Six arms leave a spraying drone's hub at 60° steps, each clamped between two parallel plates 48 mm apart. This is the upper plate. Sizes are from the hub's centre, with x along one arm.

- Each arm's clamp takes four M4 screws from above, 86 and 130 mm out, 23.5 mm either side of the arm's axis.
- All six arms bend upwards with 104 N m.
- A hexagonal power board, 100 mm across flats that face the arms, lies below the centre. It must lift out upwards.
- A cover's flange rests on the plate's edge. It begins 146 mm out at the arms and 143 mm between them; the cover's wall stands at 155.6 and 152.6 mm.
- M3 screws from above: six for the covers at radius 135 mm, from 30° in 60° steps; four for a tray at x ±36, y ±62 mm.
- Outdoor use; 1,000 a year.

The two plates take each arm's moment as a push and a pull. With 2 mm sheet their middles are 50 mm apart, so 104 N m gives 2.1 kN, or 520 N at each of four screws. On a 4 mm screw in 2 mm of metal that is 65 MPa, which 6061-T6 bears easily.

A flat plate with many holes suits laser cutting, and 1,000 a year doesn't pay for a press tool. Anodising protects it.

The opening is a hexagon 116 mm across flats, so the board passes with at least 7 mm to spare all round. The ring that remains is about 80 mm wide between the arms and carries the six pushes at roughly 13 MPa on average.

The outline has twelve sides, 154 and 151 mm from the centre. It reaches 8 mm under the cover's flange and stays 1.6 mm off its wall. The ten M3 points are 4.2 mm holes for pressed-in nuts and standoffs.

The part in FreeCAD (millimetres):

```python
"""Top plate."""

from math import cos, radians, sin

import FreeCAD as App
import Part
from FreeCAD import Vector

ARMS = range(6)  # anticlockwise from the right-hand arm
ARM_STEP = 60
CLEAR = {2.5: 2.9, 3: 3.4, 4: 4.5, 5: 5.5}  # clearance holes
PLATE_T = 2
PLATE_FLATS = (154, 151)
SADDLE_R = 108
SADDLE_BOLTS = [(x, y) for x in (-22, 22) for y in (-23.5, 23.5)]
WELL_FLAT, CLINCH_HOLE = 58, 4.2
TRAY_SCREWS = [(x, y) for x in (-36, 36) for y in (-62, 62)]
SHELL_SCREW_R = 135
CANOPY_SCREW_ANGLES, SKIRT_SCREW_ANGLES = (30, 150, 210, 330), (90, 270)


def polar(r, angle):
    return r * cos(radians(angle)), r * sin(radians(angle))


def turned(x, y, angle):
    c, s = polar(1, angle)
    return x * c - y * s, x * s + y * c


def outline(points):
    corners = [Vector(x, y, 0) for x, y in points]
    return Part.Face(Part.makePolygon(corners + corners[:1]))


def twelve_sided(flats):
    """The body's outline: six faces for the arms and six between them."""
    to_arm, between = flats
    half = (between - to_arm * cos(radians(30))) / sin(radians(30))
    return outline([turned(to_arm, side * half, ARM_STEP * k) for k in ARMS for side in (-1, 1)])


def holes(d, places, z0, z1):
    return [Part.makeCylinder(d / 2, z1 - z0, Vector(x, y, z0)) for x, y in places]


def saddle_bolts():
    return [turned(SADDLE_R + x, y, ARM_STEP * k) for k in ARMS for x, y in SADDLE_BOLTS]


CANOPY_SCREWS = [polar(SHELL_SCREW_R, a) for a in CANOPY_SCREW_ANGLES]
SKIRT_SCREWS = [polar(SHELL_SCREW_R, a) for a in SKIRT_SCREW_ANGLES]

part = twelve_sided(PLATE_FLATS).extrude(Vector(0, 0, PLATE_T))

well = outline([polar(WELL_FLAT / cos(radians(30)), 30 + 60 * k) for k in range(6)])
well = well.extrude(Vector(0, 0, PLATE_T))
well = well.makeFillet(12, [e for e in well.Edges if e.BoundBox.ZLength > PLATE_T / 2])
part = part.cut(well)

part = part.cut(holes(CLEAR[4], saddle_bolts(), 0, PLATE_T))
part = part.cut(holes(CLINCH_HOLE, TRAY_SCREWS + CANOPY_SCREWS + SKIRT_SCREWS, 0, PLATE_T))

result = part
Part.show(result)
```
